- The fixed half of a drone's lift motor: it holds the stator and the shaft's bearings.
- Datum: motor axis; heights from the arm's axis.
- Below: pad at z = 23, 40 mm wide, with a boss of 27.925 mm up to z = 25.8 and four M4 threads at (±16, ±14).
- Bearings: two of 12 x 28 x 8 mm, lower faces at z = 26 and 44.5, a spacer between their outer rings. The shaft has its head at the bottom.
- Stator: bore 56 mm, stack from z = 37 to 52, glued on.
- The rotor's bell, 97 mm across, turns from z = 41.5 up, with its ceiling at z = 55.5. Its magnet ring, 93.4 mm across, hangs out of it down to z = 37.
- Three leads leave on the side towards the hub (-x).
- Thrust pulls the shaft up with 185 N; torque 4.6 N m.
- The windings need air; rain gets in and must drain. Runs hot. 800 a year.

Bearing seat, stator seat and pilot must share one axis, so this is a turned piece in 6061, which also leads the stator's heat away.

The middle is a tower of 32 mm with a single bore from below for both bearings. Its only shoulder is a 2 mm lip at the top. The shaft's head pulls the lower bearing, the spacer and the upper bearing's outer ring up against that lip, so 185 N of thrust seats the stack, at about 1 MPa of shear in the lip. The bore is 27.975 mm, tight enough to hold when the aluminium grows warm.

Round the tower a ring of 55.94 mm takes the stator, on a shoulder at z = 37. The trough between them has a 5 mm floor that holds the M4 screws, and six 7 mm holes drain it.

Six spokes, 3 mm wide and 5 mm high, carry a rim with a 1.2 mm wall; air enters between them. The rim ends at z = 41, 0.5 mm under the bell, and its bore of 94.6 mm clears the magnet ring by 0.6 mm all round. A 16 mm notch lets the leads out. Windows, holes and notch are milled after turning.

The model, in build123d:

```python
"""Motor base."""

import math
from build123d import *

CLEAR = {2.5: 2.9, 3: 3.4, 4: 4.5, 5: 5.5}
PAD_D = 52
PAD_Z = 23
PILOT_Z = 26
MOTOR_SCREWS = [(x, y) for x in (-16, 16) for y in (-14, 14)]
MOTOR_D, BASE_Z, BASE_WALL, SPOKES, SPOKE_W, SPOKE_Z = 97, (27, 41), 1.2, 6, 3, 32
NOTCH_W, NOTCH_Z, RIM_HOLE, RIM_HOLE_Z, RIM_HOLE_ANGLES = 16, 33, 5, 31.5, (161, 199)
STATOR_BORE = 56
STACK_Z = (37, 52)
TOWER_D, TOWER_Z, BASE_FLOOR, SHOULDER_D, LIP_D = 32, 54.5, 28, 59, 24.5
BASE_VENT, BASE_VENT_R, BASE_VENT_ANGLES = 7, 21, (68, 90, 112)  # the trough round the tower drains beside the mount
BEARING_D = 28
BEARING_W = 8
BEARINGS_Z = (PILOT_Z, 44.5)
BEARING_SEAT = BEARING_D - 0.025  # P7, tight when hot; it closes the race by 0.007, so the bearings have C3 play
DOWN = (Align.CENTER, Align.CENTER, Align.MAX)
CUT = Mode.SUBTRACT


def polar(r, degrees):
    return r * math.cos(math.radians(degrees)), r * math.sin(math.radians(degrees))


def facing(point, normal):
    """A seat at that point, its z along the normal."""
    return Location(Plane(point, z_dir=normal))


def outline(points, plane=Plane.XY):
    with BuildSketch(plane) as sketch:
        Polygon(*points, align=None)
    return sketch.sketch


def half_section(profile, axis=Axis.Z):
    """The sketch to revolve, from (diameter, station) points."""
    if axis == Axis.X:
        return outline([(s, d / 2) for d, s in profile])
    return outline([(d / 2, s) for d, s in profile], Plane.XZ)


def block(xs, ys, zs, mode=Mode.ADD):
    with Locations((sum(xs) / 2, sum(ys) / 2, sum(zs) / 2)):
        Box(abs(xs[1] - xs[0]), abs(ys[1] - ys[0]), abs(zs[1] - zs[0]), mode=mode)


def across(width):
    return -width / 2, width / 2


def holes(d, depth, seats):
    with Locations(*seats):
        Cylinder(d / 2, depth, align=DOWN, mode=CUT)


def seats_at(spots, z, down=False):
    return [Pos(x, y, z) * Rot(180 * down, 0, 0) for x, y in spots]


def base_windows():
    with BuildSketch(Plane.XY.offset(BASE_Z[0])) as windows:
        Circle(MOTOR_D / 2 - BASE_WALL)
        Circle(SHOULDER_D / 2, mode=CUT)
        with PolarLocations(MOTOR_D / 2, SPOKES, 180 / SPOKES):
            Rectangle(MOTOR_D / 2, SPOKE_W, mode=CUT)
        fillet(windows.vertices(), 3.2)
    return windows.sketch


BASE_VENTS = [polar(BASE_VENT_R, a + half) for a in BASE_VENT_ANGLES for half in (0, 180)]
RIM_HOLES = [(RIM_HOLE, 2 * BASE_WALL, Rot(0, 0, a) * facing((MOTOR_D / 2, 0, RIM_HOLE_Z), (1, 0, 0))) for a in RIM_HOLE_ANGLES]

rim_in, seat_in, lip = MOTOR_D - 2 * BASE_WALL, STATOR_BORE - 4, BEARINGS_Z[1] + BEARING_W
with BuildPart() as base:
    revolve(half_section([(BEARING_D + 1, PAD_Z), (PAD_D, PAD_Z), (PAD_D, BASE_Z[0]), (MOTOR_D, BASE_Z[0]), (MOTOR_D, BASE_Z[1]), (rim_in, BASE_Z[1]),
                          (rim_in, SPOKE_Z), (SHOULDER_D, SPOKE_Z), (SHOULDER_D, STACK_Z[0]), (STATOR_BORE - 0.06, STACK_Z[0]), (STATOR_BORE - 0.06, STACK_Z[1]),
                          (seat_in, STACK_Z[1]), (seat_in, BASE_FLOOR), (TOWER_D, BASE_FLOOR), (TOWER_D, TOWER_Z), (LIP_D, TOWER_Z), (LIP_D, lip),
                          (BEARING_SEAT, lip), (BEARING_SEAT, PAD_Z + 0.5)]), Axis.Z)
    extrude(base_windows(), SPOKE_Z - BASE_Z[0], mode=CUT)
    block((-MOTOR_D, -MOTOR_D / 2 + 5), across(NOTCH_W), (BASE_Z[0], NOTCH_Z), CUT)
    holes(CLEAR[4], BASE_FLOOR - PAD_Z, seats_at(MOTOR_SCREWS, BASE_FLOOR))
    holes(BASE_VENT, BASE_FLOOR - PAD_Z, seats_at(BASE_VENTS, BASE_FLOOR))
    for size, depth, seat in RIM_HOLES:
        holes(size, depth, [seat])

result = base.part
```
